- Holds and insulates two copper charging contacts under a patrol robot's nose.
- Datum: on the chassis plate's underside, midway between two M4 screws that come down through it, 72 mm to each side.
- Contacts: 94 x 13 x 10 mm, round-ended, centres 14 and 34 mm below the datum, faces 16.5 mm ahead. Each has M4 threads in its back, 30 mm to each side, and one for a cable lug 14 mm off centre.
- The charger's guide rib, 116 x 6 mm, lies 53 mm below and reaches back to 14.2 mm ahead of the datum.
- A sloping battery box stands behind: 18.7 mm back at the plate, 71.7 mm back at 80 mm below.
- Room: 220 mm wide, 82 mm down.
- Load: 50 N from the charger; 48 V, 21 A.
- Rain and road dirt. 60 a year.

The block must insulate 48 V, fill a wedge in front of the battery box and take only 50 N. PA12 printed from powder does this without a tool.

- The box is open at the top and back, where plate and battery box close it. Front and floor are 4 mm thick, the flanks 7 mm.
- Each contact lies in a pocket 94.6 x 13.6 mm and 8.5 mm deep, so 1.5 mm of copper stands proud. The front is thickened to leave 3 mm behind the copper.
- Screws come from behind through 4.5 mm holes. A 42 x 11 mm window lets the lug sit straight on the copper.
- Two bosses under the plate have 5 mm holes, 9 mm deep, for M4 inserts.
- A recess 118 x 7 mm and 1 mm deep clears the guide rib. A small notch lies above it.
- The front corners are chamfered by 7 mm.

The model, in CadQuery:

```python
"""Charging block.

z points up, x to the robot's left, the nose toward -y; the origin lies on the floor under the robot's middle.
The datum, midway between the two screws on the plate's underside, is at (0, -275, 212).
"""

import math
import cadquery as cq

CLEAR = {2.5: 2.9, 3: 3.4, 4: 4.5, 5: 5.5, 6: 6.6, 8: 9}
SHEET = 1.9


def pair(*points):
    """The points and their mirror images across x = 0."""
    return [(side * x, y) for x, y in points for side in ((-1, 1) if x else (1,))]


CLEARANCE = 130
BASE_Z = 212  # underside of the base plate
BOX_FOOT = 201
BOX_HEAD = 254
BOX_Z = CLEARANCE + SHEET
BOX_RAKE = math.degrees(math.atan2(BOX_HEAD - BOX_FOOT, BASE_Z - BOX_Z))
CHARGER_HALF, CHARGER_Y, CHARGER_Z, STRIP_Z, STRIP = 94, -290, 133, (198, 178), (94, 13, 10)
STRIP_PROUD, CHARGER_SCREWS = 1.5, pair((72, -275))
STRIP_SCREWS = pair((30, 0))
INSERT_D = {3: 4, 4: 5}


def box_reach(z):
    """How far the inner face of the battery box's sloped end stands from the robot's middle at a height; the outer face is 2.3 further out."""
    return BOX_FOOT + (z - BOX_Z) * math.tan(math.radians(BOX_RAKE))


back = [(-box_reach(z) - 3, z) for z in (CHARGER_Z, BASE_Z)]
front = cq.Workplane("XZ", origin=(0, CHARGER_Y, 0))
top = cq.Workplane("XY", origin=(0, 0, BASE_Z))
strips = [(0, z) for z in STRIP_Z]

block = (
    cq.Workplane("YZ")
    .polyline([(CHARGER_Y, BASE_Z), (CHARGER_Y, CHARGER_Z), *back])
    .close()
    .extrude(CHARGER_HALF, both=True)
)
block = block.faces("<Y").edges("|Z").chamfer(7)
block = block.faces("<Z").edges("not >Y").chamfer(3)

# hollow behind
block = block.cut(
    top.pushPoints([(0, CHARGER_Y + 49)])
    .rect(2 * CHARGER_HALF - 14, 90)
    .extrude(CHARGER_Z + 4 - BASE_Z)
)

strip_pad = (
    front.workplane(offset=-2)
    .pushPoints([(0, sum(STRIP_Z) / 2)])
    .rect(STRIP[0] + 10, 44)
    .extrude(-STRIP[2] + STRIP_PROUD - 1)
)
screw_pads = (
    top.pushPoints([(x + math.copysign(6, x), y - 3) for x, y in CHARGER_SCREWS])
    .rect(20, 18)
    .extrude(-12)
)
block = block.union(strip_pad).union(screw_pads)

block = block.copyWorkplane(top).pushPoints(CHARGER_SCREWS).circle(INSERT_D[4] / 2).cutBlind(-9)

block = (
    block.copyWorkplane(front)
    .pushPoints(strips)
    .slot2D(STRIP[0] + 0.6, STRIP[1] + 0.6)
    .cutBlind(STRIP_PROUD - STRIP[2])
    .pushPoints([(x, y + z) for _, z in strips for x, y in STRIP_SCREWS])
    .circle(CLEAR[4] / 2)
    .cutBlind(-14)
)
block = block.cut(front.pushPoints(strips).rect(42, 11).extrude(-14).edges("|Y").fillet(3))
block = (
    block.copyWorkplane(front)
    .pushPoints([(0, 159)])
    .rect(118, 7)
    .cutBlind(-1)  # the dock's guide lies in this recess
    .pushPoints([(0, 165)])
    .rect(30, 7)
    .cutBlind(-2)
)

# scallops at the foot of the flanks
scallop = (
    cq.Workplane("YZ", origin=(CHARGER_HALF - 4, 0, 0))
    .pushPoints([(back[0][0] - 24, CHARGER_Z + 1)])
    .circle(26 / 2)
    .extrude(5)
)
block = block.cut(scallop).cut(scallop.mirror("YZ"))

result = block
```
